- The fixed half of a six-port injection valve: it links six tubes to a turning seal at 345 bar, with water, methanol or acetonitrile.
- Datum: the front face of the ring it sits on.
- Seal: PEEK, its face 0.5 mm behind the datum, pressed on with 1,010 N and turned by 60°. Its three grooves, 0.4 mm wide and 0.16 µl each, lie on a 2.54 mm circle and join neighbouring ports, which are at 0°, 60° and so on.
- Tubes: 1/16 inch, in coned 10-32 UNF ports, reached from the front. From tube end to tube end, groove included: under 1 µl.
- Ring: two 2.5 mm pins, 3 mm proud, 14 mm from the axis at 0° and 170°.
- Three M4 screws, 13 mm from the axis at 30°, 150° and 270°, return the seal's force.
- A nut with a 35.6 mm opening must pass over it.
- Yearly need: 3,000.

The seat must press harder than the liquid's 34.5 MPa everywhere. A 4.5 mm boss with an R0.25 rim leaves a 4.0 mm flat: 1,010 / 12.6 = 80 MPa on average and about half of that, 40 MPa, in the middle. A 4.5 mm flat would leave only 32 MPa there.

Neighbouring holes in the seat are 1.27 mm apart, far too close for 4.83 mm threads. The ports therefore lean out by 30°, which puts their mouths 8.5 mm apart on a conical face square to them.

Each passage is 0.4 mm wide and 2.54 mm long, 0.32 µl. Two and a groove make 0.80 µl. At that length about 0.9 mm of metal remains between the tubes' pilots. The pilots have flat floors, since a drill point would add some 0.3 µl per tube and exceed the limit.

316 resists all three liquids and carries the threads. The body is turned, the ports are drilled, tapped and milled, and the seat is lapped. At 35.2 mm across it passes through the nut. Screw heads sit in counterbores between the ports.

The part in CadQuery (millimetres):

```python
"""Stator."""

import cadquery as cq
from math import cos, radians, sin, tan

SLIP = 0.03
M4_CLEAR = 4.3
STROKE = 60
SCREW_R = 13
SCREW_ANGLES = (30, 150, 270)
SCREW_SINK_D = 7.3
SCREW_SINK = 1
DOWEL = (2.5, 8)
DOWEL_R = 14
DOWEL_ANGLES = (0, 170)
DOWEL_HOLE = 4
STATOR_D = 35.2
STATOR_T = 6.5
CROWN_D, CROWN_TOP_D, STATOR_H, PORT_LEAN = 23, 11.5, 13.5, 30
SEAT_D, SEAT_H, SEAT_EDGE = 4.5, 0.5, 0.25
HOLE_CIRCLE, PASSAGE_D = 2.54, 0.4
PORT_D = 4.83
PORT_THREAD = 5
PORT_DEPTH = 6.2
PORT_LEAD, PORT_CORE_D, PORT_CONE, PILOT_BORE, PILOT_L = 0.5, 4, 40, 1.65, 2.4
PORT_ANGLES = range(0, 360, STROKE)
PORT_RUN = (CROWN_TOP_D - HOLE_CIRCLE) / 2 * sin(radians(PORT_LEAN)) + (STATOR_H + SEAT_H) * cos(radians(PORT_LEAN))
PORT_CONE_L = (PORT_CORE_D - PILOT_BORE) / 2 / tan(radians(PORT_CONE / 2))


def polar(r, angle):
    return r * cos(radians(angle)), r * sin(radians(angle))


def ring_of(r, angles):
    return [polar(r, a) for a in angles]


def turned(*points):
    """A solid of revolution about z from its (radius, z) outline."""
    return cq.Workplane("XZ").polyline(points).close().revolve(360, (0, 0, 0), (0, 1, 0))


def port_plane(angle):
    """At a port's mouth; its normal is the way that the fitting comes out."""
    way = cq.Vector(*polar(sin(radians(PORT_LEAN)), angle), cos(radians(PORT_LEAN)))
    return cq.Plane(cq.Vector(*polar(HOLE_CIRCLE / 2, angle), -SEAT_H) + way * PORT_RUN, normal=way)


STATOR_OUTLINE = [(SEAT_D / 2, -SEAT_H), (SEAT_D / 2, 0), (STATOR_D / 2 - 0.2, 0), (STATOR_D / 2, 0.2), (STATOR_D / 2, STATOR_T - 0.4),
                  (STATOR_D / 2 - 0.4, STATOR_T), (CROWN_D / 2, STATOR_T),
                  (CROWN_D / 2, STATOR_H - (CROWN_D - CROWN_TOP_D) / 2 * tan(radians(PORT_LEAN))), (CROWN_TOP_D / 2, STATOR_H)]

cone_end = PORT_DEPTH + PORT_CONE_L
port = turned((0, 0.1), (PORT_D / 2 + PORT_LEAD + 0.1, 0.1), (PORT_D / 2, -PORT_LEAD), (PORT_D / 2, -PORT_THREAD), (PORT_CORE_D / 2, -PORT_THREAD),
              (PORT_CORE_D / 2, -PORT_DEPTH), (PILOT_BORE / 2, -cone_end), (PILOT_BORE / 2, -cone_end - PILOT_L),
              (PASSAGE_D / 2, -cone_end - PILOT_L), (PASSAGE_D / 2, -PORT_RUN - 0.5), (0, -PORT_RUN - 0.5))

stator = turned((0, -SEAT_H), *STATOR_OUTLINE, (0, STATOR_H)).faces("<Z").edges().fillet(SEAT_EDGE)
for a in PORT_ANGLES:
    stator = stator.cut(port.val().moved(port_plane(a).location))
stator = (
    stator.copyWorkplane(cq.Workplane("XY", origin=(0, 0, STATOR_H)))
    .pushPoints(ring_of(SCREW_R, SCREW_ANGLES))
    .cboreHole(M4_CLEAR, SCREW_SINK_D, STATOR_H - STATOR_T + SCREW_SINK)
    .copyWorkplane(cq.Workplane("XY"))
    .pushPoints(ring_of(DOWEL_R, DOWEL_ANGLES))
    .circle((DOWEL[0] + SLIP) / 2)
    .cutBlind(DOWEL_HOLE)
)

result = stator
```
